This part carries all the arms of a small bench stand on its cast-iron post. Take the post's front face as datum. The post has a 4.0 mm hole drilled straight through, square to that face, and is 7.0 mm thick there. The part must end in a ball whose centre stands 14 mm ahead of the face. Two plates grip the ball in spherical seats of 5.4 mm diameter. The plates are 4.0 mm apart, and their rounded ends reach 5 mm past the ball's centre toward the post. They must be able to lean at least 8 degrees before anything touches.

The arms and work weigh 2 N. If the user pushes them, the ball slips in its seats at 0.16 to 0.23 N m, depending on the direction, and the part must neither turn nor loosen in the post. Assembly is by a small hand press, with no measuring. Indoor use, sweaty hands. We need 100,000 a year.

The ball has to slip before anything else moves, so the neck and the seat in the post are sized for 0.23 N m. I turn the stud from 5.5 mm free-cutting steel bar and nickel plate it.

The ball is 5.4 mm. Behind it a 2.5 mm neck, blended with 1 mm radii, leaves about 0.76 mm to each plate, which gives 9 degrees of lean. At 0.23 N m the neck carries about 150 MPa (230 / 1.53 mm³).

The body stays at the bar's 5.5 mm up to the post. There it steps down to the shank, and this step is the stop: the press pushes until it lands, and the ball is at 14 mm without measuring. The shank is 4.01 mm across and 7 mm long, so it fills the hole without standing out behind. A straight knurl raises crests to about 4.3 mm, which bite into the iron and stop it turning. The shank's end is chamfered to find the hole.

CAD program (OpenSCAD, mm):

```openscad
// Ball stud. The origin is the ball's centre; Z runs into the post, whose front face is at z = 14.
// The shank is drawn plain, without its knurl.

$fn = 96;

STUD_REACH = 14;
SHANK_D = 4.01;
SHANK_L = 7;
BALL_D = 5.4;
NECK_D = 2.5;
NECK_L = 6;
NECK_R = 1;
EDGE = 0.4;
BAR_D = 5.5;

neck = NECK_D / 2;
blend_r = NECK_D / 2 + NECK_R;
blend_z = sqrt(pow(BALL_D / 2 + NECK_R, 2) - pow(blend_r, 2));
blend_angle = atan2(blend_z, blend_r);
end = STUD_REACH + SHANK_L;

// Points of an arc from angle a to angle b, without its first point
function arc(centre, r, a, b) =
    let (n = ceil(abs(b - a) * $fn / 360))
    [for (i = [1:n])
        let (t = a + (b - a) * i / n)
        centre + r * [cos(t), sin(t)]];

// Half outline (r, z) from the ball's pole over its neck and the shoulder to the flat end
outline = concat(
    [[0, -BALL_D / 2]],
    arc([0, 0], BALL_D / 2, -90, blend_angle),
    arc([blend_r, blend_z], NECK_R, 180 + blend_angle, 180),
    [[neck, NECK_L - NECK_R]],
    arc([blend_r, NECK_L - NECK_R], NECK_R, 180, 90),
    [
        [BAR_D / 2 - EDGE, NECK_L],
        [BAR_D / 2, NECK_L + EDGE],
        [BAR_D / 2, STUD_REACH],
        [SHANK_D / 2, STUD_REACH],
        [SHANK_D / 2, end - EDGE],
        [SHANK_D / 2 - EDGE, end],
        [0, end]
    ]
);

rotate_extrude()
    polygon(outline);
```
